A low floor track that patients step on ends in a flat steel plate, and feet and shins will find it. This piece gives that end a smooth, rounded face. Measure from the floor, the track's middle and the plate's outer face. The plate is 330 mm wide from 11 to 87 mm above the floor, and 301 mm wide from there to 134 mm; up to 10 mm of its painted shoulders may stay visible. Two standoffs with M5 threads reach 25 mm out of the plate, 32 mm above the floor and 110 mm either side of the middle. Stay at least 5 mm off the floor, no more than 2 mm above the walking surface at 136 mm, and within 40 mm of the plate. At the end of its travel the carriage on the track overhangs the plate by 7 mm, and by a little more as its buffers give; stay clear of its side bars, which begin 159 mm either side of the middle and 90 mm above the floor. It gets kicked and is wiped with disinfectant indoors. We need 600 a year.

Kicks and wiping call for a tough, closed skin, and 600 a year is too few for an injection mould. So it is a shallow tray thermoformed from ABS, with a 2.5 mm wall.

The tray is 27.5 mm deep, which puts its inner face on the standoffs at 25 mm; two 5.5 mm holes take the screws. To leave the tool, top and bottom draw in by 4 degrees and the sides by about 4.5. All outside edges have a 9 mm radius, which is kind to shins and keeps the sheet from thinning sharply at the corners.

The sides also lean inward as they rise, from 330 mm wide at the foot to about 304 at the top, so just under 8 mm of the plate's shoulders shows. The rim passes the carriage's side bars by 2.1 mm. With each side 1.5 mm further out, less of the shoulders would show, but only 0.6 mm would be left, which is less than a formed tray and its screw holes can be off, so the carriage could catch it. Above 50 mm the face leans back by 7 degrees. The rim stops 0.3 mm short of the plate, so the screws seat the tray on its standoffs and not on its edge.

CAD program (OpenSCAD, mm):

```openscad
// End cap: x from the track's middle, y up from the floor, z (UP) out from the plate's outer face.

$fn = 96;

EPS = 0.01;
CLEAR_5 = 5.5;
FOOT_H = 11;
TUBE = 76.2;
RAIL_Y = 127;
TRACK_HALF = RAIL_Y + TUBE / 2;
COVER_TOP = 136;
CAP_DEPTH = 27.5;
CAP_WALL = 2.5;
CAP_SCREWS = [[-110, 32], [110, 32]];

RIM_Z = 0.3;
FLOOR_Z = -21;      // the body starts here, well below the rim
BLEND = 9;          // radius of all edges
BLEND_FN = 48;
SIDE_Y = 0.11;      // the sides lean in towards the top
SIDE_Z = 0.08;      // and towards the outer face
DRAFT = 0.07;       // lean of the bottom and top faces
SLOPE = 0.13;       // fall of the outer face above BEND_Y
BEND_Y = 50;

// The facets, moved in by the blend radius: the centres of the corner domes lie on them.
function side_x(y, z) = TRACK_HALF + 0.5 - SIDE_Y * (y - FOOT_H) - SIDE_Z * z
    - BLEND * norm([1, SIDE_Y, SIDE_Z]);  // the rim passes the carriage's side bars by 2.1
function bottom_y(z) = FOOT_H - 2 + DRAFT * z + BLEND * norm([1, DRAFT]);
function top_y(z) = COVER_TOP - DRAFT * z - BLEND * norm([1, DRAFT]);

high_z = CAP_DEPTH - BLEND;
slope_z = CAP_DEPTH + SLOPE * BEND_Y - BLEND * norm([1, SLOPE]);  // sloping facet at y = 0
ridge_y = (slope_z - high_z) / SLOPE;
shoulder_z = (slope_z - SLOPE * top_y(0)) / (1 - SLOPE * DRAFT);

// Corners in y and z, the same on both sides
CORNERS = [
    [bottom_y(FLOOR_Z), FLOOR_Z],
    [bottom_y(high_z), high_z],
    [ridge_y, high_z],
    [top_y(shoulder_z), shoulder_z],
    [top_y(FLOOR_Z), FLOOR_Z]
];

// Upper half of a ball; no facet of the body looks down, so this is all a corner needs.
module dome(r) {
    steps = BLEND_FN / 4;
    rotate_extrude($fn = BLEND_FN)
        polygon(concat(
            [[0, 0]],
            [for (i = [0 : steps]) r * [cos(90 * i / steps), sin(90 * i / steps)]]
        ));
}

// A convex body with all edges blended; inset gives the room inside a wall.
module end_cap_body(inset) {
    hull()
        for (side = [-1, 1], c = CORNERS)
            translate([side * side_x(c[0], c[1]), c[0], c[1]])
                dome(BLEND - inset);
}

module holes(d, depth, places) {
    for (p = places)
        translate([p[0], p[1], CAP_DEPTH - depth])
            cylinder(d = d, h = depth + EPS);
}

difference() {
    end_cap_body(0);
    end_cap_body(CAP_WALL);
    // open back, up to the rim
    translate([-200, -50, FLOOR_Z - 10])
        cube([400, 250, RIM_Z - FLOOR_Z + 10]);
    holes(CLEAR_5, 4, CAP_SCREWS);
}
```
